The instrument cabin of a small rover tilts between two arms. This is its right side, and it carries one of the two pivots. Two are needed a year.

Datum: the pivot axis; y rearward, z up.

- Pivot housing, from inside: a nose 28.97 mm in diameter goes through the wall, and a flange 38 mm in diameter takes three M2 screws on a 33.2 mm circle, the first at +y, with 3 mm of thread.
- Neighbours meet the wall's edges at y = -71 (front) and 68.5 (rear), z = 27 (lid) and -35.5 (floor). Their M1.6 screws stand 2 mm inside the outer face and need 2.5 mm of thread. Lid: y = -59, -34, -1, 32, 57. Floor: y = -59, -1, 57. Front: z = 17.8, -4.5, -26.8. Rear: z = 17.8, -26.8.
- A sensor bracket inside is held by M2 screws from outside at y = -49.5, z = -3.7 and -13.7. Its foot, y = -60.4 to -45.4 and z = -18 to 2, bears 1.5 mm inside the outer face.
- The arm swings 2 mm from the outer face.
- Load: 37 N on the cabin's front. Keep it light.

The screws set the thickness. The pivot's M2 threads, with run-out and drill point, need about 4.6 mm, so the wall is 5 mm 7075. The same thickness gives the edges room for the M1.6 threads.

Between the screws that thickness is dead weight. A pocket leaves a 1.5 mm skin inside a 5 mm rim and takes off about 49 g. Around the pivot a block 42 mm wide stays solid up to the top edge, so the pivot's load runs straight into thick metal and the flange has a flat seat.

A 29 mm bore centres the housing's nose. The bracket's two holes are countersunk, because the arm passes 2 mm away, and the skin behind them lets the bracket sit deep in the pocket.

The wall is milled and bored in one set-up, taped down on its flat outer side, so bore and flange seat are square to each other. The pocket's 3.5 mm corners suit a stiff cutter. The wall is then turned over to countersink the bracket's holes. The edge holes follow in a jig.

The model, in build123d:

```python
"""Right cabin wall. The origin lies on the pivot axis in the cabin's middle plane, and x runs to the left: the outer face is at x = -33.5."""

import math
from collections import namedtuple
from build123d import *

PIN_SEAT = 2.99
SHEET = 1.5  # lid, floor and rear plate at the wall's edges, and the wall's own skin
WHEEL_BEARING = (30, 37, 4)
NECK_END = -14.6
NECK_D = WHEEL_BEARING[0]
MOTOR_THREAD = 5.5
NOSE_D = 29
HUB_FACE = -24.5
FLANGE_PCD = 33.2
DRIVE_ARM_IN = 38.5
HUB_SINK = 1.5
CABIN_HALF, CABIN_TOP, CABIN_BOTTOM, CABIN_FRONT, CABIN_REAR = 33.5, 28.5, -37, -74.5, 70
WALL_T = 5
WALL_RIM = 5
PILLAR = 21
FACE_T = 3.5
WALL_IN, WALL_TOP, WALL_BOTTOM = CABIN_HALF - WALL_T, CABIN_TOP - SHEET, CABIN_BOTTOM + SHEET
FACE_BACK = CABIN_FRONT + FACE_T
WALL_REAR = CABIN_REAR - SHEET
EDGE_SCREW = 31.5
FACE_ROWS = (17.8, -4.5, -26.8)
LID_ROWS = (-59, -34, -1, 32, 57)
CARRIER_WALL_SCREWS = ((-49.5, -3.7), (-49.5, -13.7))
CABIN_DRIVE_X = DRIVE_ARM_IN + HUB_SINK + HUB_FACE
CABIN_STOP = (-9, 22.2)  # a stop pin, in the left wall only
PITCH = {1.6: 0.35, 2: 0.4, 3: 0.5, MOTOR_THREAD: 0.5}
CLEARANCE = {1.6: 1.8, 2: 2.2, 3: 3.2}
FLAT_HEAD = {1.6: (3, 1.6), 2: (3.8, 1.9)}  # ISO 7046: head, cross recess
DRILL_POINT = 140
UP, DOWN, LEFT, RIGHT, REAR, FRONT = (0, 0, 1), (0, 0, -1), (1, 0, 0), (-1, 0, 0), (0, 1, 0), (0, -1, 0)
Drilled = namedtuple("Drilled", "at way d depth tap blind sink well reamed below", defaults=(0, False, 0, None, False, 0))


def plain(points, way, d, depth, reamed=False):
    return [Drilled(tuple(p), way, d, depth, reamed=reamed) for p in points]


def sunk(points, way, size, depth, below=0):
    """Countersunk holes; below: how much deeper than flush the head lies."""
    return [Drilled(tuple(p), way, CLEARANCE[size], depth, sink=FLAT_HEAD[size][0] + 0.2 + 2 * below, below=below) for p in points]


def blind(points, way, size, screwed):
    """Blind tapped holes for a screw that goes in so far: the thread runs 1.5 pitches further."""
    return [Drilled(tuple(p), way, size - PITCH[size], round(screwed + 1.5 * PITCH[size] + 0.06, 1), tap=size, blind=True) for p in points]


def drilled_depth(hole):
    """How deep the drill's full diameter goes."""
    return hole.depth + (1.5 * PITCH.get(hole.tap, 0.35) + 0.05 if hole.blind else 0)


def ring_of(pcd, count, z, start=0):
    return [(pcd / 2 * math.cos(a), pcd / 2 * math.sin(a), z) for a in (math.radians(start + 360 * k / count) for k in range(count))]


def hole_shape(hole):
    r, core = (hole.tap or hole.d) / 2, hole.d / 2
    mouth = [(r, 0)]
    if hole.sink:
        mouth = [(hole.sink / 2, 0), (r, r - hole.sink / 2)]
    if hole.well:
        mouth = [(hole.well[0] / 2, 0), (hole.well[0] / 2, -hole.well[1]), (r, -hole.well[1])]
    floor = [(0, -hole.depth)]
    if hole.blind:
        deep = drilled_depth(hole)
        floor = [*[(core, -hole.depth)] * (core < r), (core, -deep), (0, -deep - core / math.tan(math.radians(DRILL_POINT / 2)))]
    with BuildPart() as tool:
        turn([(0, 0), *mouth, (r, -hole.depth), *floor])
    return tool.part


def drill(holes):
    add([Plane(hole.at, z_dir=hole.way) * hole_shape(hole) for hole in holes], mode=Mode.SUBTRACT)


def turn(profile, mode=Mode.ADD):
    """Revolves a profile of (radius, z) about z."""
    with BuildSketch(Plane.XZ) as section:
        Polygon(*profile, align=None)
    revolve(section.sketch, Axis.Z, mode=mode)


def layer(sketch, start, end, mode=Mode.ADD, plane=Plane.XY):
    """Extrudes a sketch between two levels of a plane."""
    extrude(plane.offset(start) * sketch, end - start, dir=plane.z_dir, mode=mode)


def discs(points, d):
    with BuildSketch() as sketch:
        with Locations(*[p[:2] for p in points]):
            Circle(d / 2)
    return sketch.sketch


def disc(d):
    return discs([(0, 0)], d)


def patch(x0, x1, y0, y1, radius=0):
    with BuildSketch() as sketch:
        with Locations(((x0 + x1) / 2, (y0 + y1) / 2)):
            Rectangle(abs(x1 - x0), abs(y1 - y0))
        if radius:
            fillet(sketch.vertices(), radius)
    return sketch.sketch


def outline(points, radius=0):
    with BuildSketch() as sketch:
        Polygon(*points, align=None)
        if radius:
            fillet(sketch.vertices(), radius)
    return sketch.sketch


ALONG_X = Plane.YZ  # sketches in (y, z), levels along x
FLOOR_ROWS, REAR_PLATE_ROWS = LID_ROWS[::2], FACE_ROWS[::2]
CARRIER_WALL_HOLES = sunk([(-CABIN_HALF, y, z) for y, z in CARRIER_WALL_SCREWS], RIGHT, 2, SHEET)


def cabin_wall_holes(side):
    x = side * EDGE_SCREW
    holes = [
        *blind([(x, y, WALL_TOP) for y in LID_ROWS], UP, 1.6, 2.5), *blind([(x, y, WALL_BOTTOM) for y in FLOOR_ROWS], DOWN, 1.6, 2.5),
        *blind([(x, FACE_BACK, z) for z in FACE_ROWS], FRONT, 1.6, 2.5), *blind([(x, WALL_REAR, z) for z in REAR_PLATE_ROWS], REAR, 1.6, 2.5)]
    if side > 0:
        return holes + plain([(WALL_IN, *CABIN_STOP)], RIGHT, PIN_SEAT, WALL_T, reamed=True)
    return holes + CARRIER_WALL_HOLES + blind([(-WALL_IN, y, z) for y, z, _ in ring_of(FLANGE_PCD, 3, 0)], LEFT, 2, 3)


side = -1

front, rear, top, bottom = FACE_BACK + WALL_RIM, WALL_REAR - WALL_RIM, WALL_TOP - WALL_RIM, WALL_BOTTOM + WALL_RIM
pocket = outline([(front, bottom), (rear, bottom), (rear, top), (PILLAR, top), (PILLAR, -PILLAR), (-PILLAR, -PILLAR), (-PILLAR, top), (front, top)], 3.5)
with BuildPart() as wall:
    layer(patch(FACE_BACK, WALL_REAR, WALL_BOTTOM, WALL_TOP), side * WALL_IN, side * CABIN_HALF, plane=ALONG_X)
    layer(pocket, side * WALL_IN, side * (CABIN_HALF - SHEET), Mode.SUBTRACT, ALONG_X)
    layer(disc(NOSE_D), side * WALL_IN, side * CABIN_HALF, Mode.SUBTRACT, ALONG_X)
    if side > 0:
        layer(disc(NECK_D + 0.4), WALL_IN, CABIN_DRIVE_X - NECK_END + 0.2, Mode.SUBTRACT, ALONG_X)  # left wall only
    drill(cabin_wall_holes(side))

result = wall.part
```
